Low on a robot's base sit two ultrasonic sensors and a charging socket. All three have an M18 x 1 body with a 23 mm flange in front and a nut behind, 24 across flats and 4 thick. One bracket design should hold any of them.

Datum: the floor plate's top face, and the plane against which the flange seats. The body's axis is level, 35 mm above the plate and square to that plane. Two M4 threads in the plate lie 22 mm behind the plane, 8 mm either side of the axis. The socket's thread is only 14 mm long.

Somebody pushing in the charging plug may lean on it with 50 N. Indoors, hidden behind a shell. Three per robot, 450 a year.

The plug's push decides the thickness: 50 N at 35 mm above the plate bends the upright at its foot with about 1.7 N m. In a strip 30 x 2 that is some 85 MPa, and about 120 MPa in the foot across its screw holes, which soft DC01 sheet just stands.

So the part is a plain angle, laser-cut and bent once. The strip's 30 mm width covers the nut, which is 27.7 across its corners. The upright is 50 high, 15 above the axis, so the flange seats fully.

The hole is 18.4 for the M18 thread. At 2 mm, the sheet leaves ample thread for the 4 mm nut on the short socket.

The foot runs 30 mm back with two 4.5 mm holes. They lie under the body, so the bracket is screwed down before the sensor or socket goes in. Zinc plating finishes it.

CAD program (build123d, mm):

```python
"""Port bracket."""

from build123d import *

CLEAR = {3: 3.4, 4: 4.5, 5: 5.5, 6: 6.6, 8: 9}  # clearance holes, ISO 273
FLOOR_Z = 69
FLOOR_T = 6
FLOOR_TOP = FLOOR_Z + FLOOR_T
PORT_Z = 110
PORT_D = 18
PORT_SCREWS = [(-22, 8), (-22, -8)]
BRACKET_T = 2
X = (1, 0, 0)
Z = (0, 0, 1)


def facing(point, way):
    """A place whose z axis points that way and whose x axis is level."""
    return Plane(point, Vector(Z).cross(Vector(way)), way).location


def level(spots, z, origin=(0, 0)):
    return [Pos(origin[0] + x, origin[1] + y, z) for x, y in spots]


def bore(places, diameter, reach=12):
    """Holes in the open part, reaching so far to both sides of each place."""
    with Locations(*places):
        Cylinder(diameter / 2, 2 * reach, mode=Mode.SUBTRACT)


def bent(line, thickness, width, radius=None):
    """A strip that follows this middle line in the XZ plane, with an inside radius of one thickness unless another is given."""
    with BuildPart() as strip:
        with BuildSketch(Plane.XZ):
            with BuildLine():
                FilletPolyline(*line, radius=(radius or thickness) + thickness / 2)
            trace(line_width=thickness)
        extrude(amount=width / 2, both=True)
    return strip.part


PORT_LINE = [(-30, BRACKET_T / 2), (-BRACKET_T / 2, BRACKET_T / 2), (-BRACKET_T / 2, PORT_Z - FLOOR_TOP + 15)]

with BuildPart() as bracket:
    add(bent(PORT_LINE, BRACKET_T, 30))
    bore(level(PORT_SCREWS, 0), CLEAR[4], 3)
    bore([facing((0, 0, PORT_Z - FLOOR_TOP), X)], PORT_D + 0.4, 3)

result = bracket.part
```
